Two of these bars swing the spikes that hold a sack under a gripper. Each carries six spikes of 12 mm with M12 threads, at 108, 173 and 238 mm to each side of its middle. Their depth must be adjustable.

The bar turns in two bearings with a 12 mm bore. They sit in hangers whose inner faces are 535 mm apart, and the bearings are flush with those faces. A spacer ring 2.5 mm thick goes between each end of the bar and its bearing's inner ring. A lever 10 mm thick is welded on, 55 mm from the middle, and an air cylinder pushes it with up to 754 N. The cylinder's pin is 91 mm from the bar's axis, and the spikes' tips are 125 mm from it. The push stays about level while the spikes swing from hanging to level. The lever's hole can be cut to suit your section. In an emergency stop the sack loads the bar with 370 N.

Feed and fertiliser get on everything. We build 200 bars a year.

The cylinder loads the bar far more than the sack does. Its 754 N alone bends the bar with about 100 N m at the lever, which is 75 MPa in a 20 mm square section. A jammed spike adds to that. If the tip of the one nearest the lever sticks when the spikes have swung 60 degrees, the push has a lever of 89 mm, and the tip pushes back with 754 x 89 / 125 = 537 N. At that spike's hole the bar then takes about 65 N m along the hole, on a section modulus of 533 mm3, and 99 N m across it, on 1045 mm3. That is 121 + 95, or about 215 MPa at the corners. At the lever the same jam gives about 140 MPa. The 67 N m of twist shears the middles of the faces, where the bending is lower.

Annealed stainless 304 yields at about 205 MPa, so a bar of it can take a lasting bend at the hole. The stock must be cold-drawn 304 with a yield of at least 350 MPa. Welding softens it at the lever, but there 205 MPa is enough. 304 stands up to feed and most fertiliser, but potash is a chloride and pits it, so it must be washed off.

A square bar also keeps the lever from turning on it and gives the spikes' nuts flat seats. So the bar is sawn from cold-drawn 20 mm square stock, 530 mm long, which leaves 2.5 mm to each hanger.

The six M12 holes are threaded right through, so each spike can be screwed to depth and locked with nuts. Each end has a 12 mm reamed hole, 16 mm deep, for a pressed-in pin that runs in the bearing. That saves turning journals on a long square bar. Holes are finished after the lever is welded on, so they stay in line.

The part in CadQuery (millimetres):

```python
"""Tine bar."""

import cadquery as cq


def both(*sizes):
    return [side * size for size in sizes for side in (-1, 1)]


BAR = 20
BAR_L = 530
JOURNAL = 12
JOURNAL_DEEP = 16
TINE_X = both(108, 173, 238)
TINE_D = 12

bar = (
    cq.Workplane("XY")
    .box(BAR_L, BAR, BAR)
    .faces(">Z")
    .workplane(origin=(0, 0, 0))
    .pushPoints([(x, 0) for x in TINE_X])
    .hole(TINE_D)
)
for end in (">X", "<X"):
    bar = bar.faces(end).workplane(origin=(0, 0, 0)).hole(JOURNAL, JOURNAL_DEEP)

result = bar
```
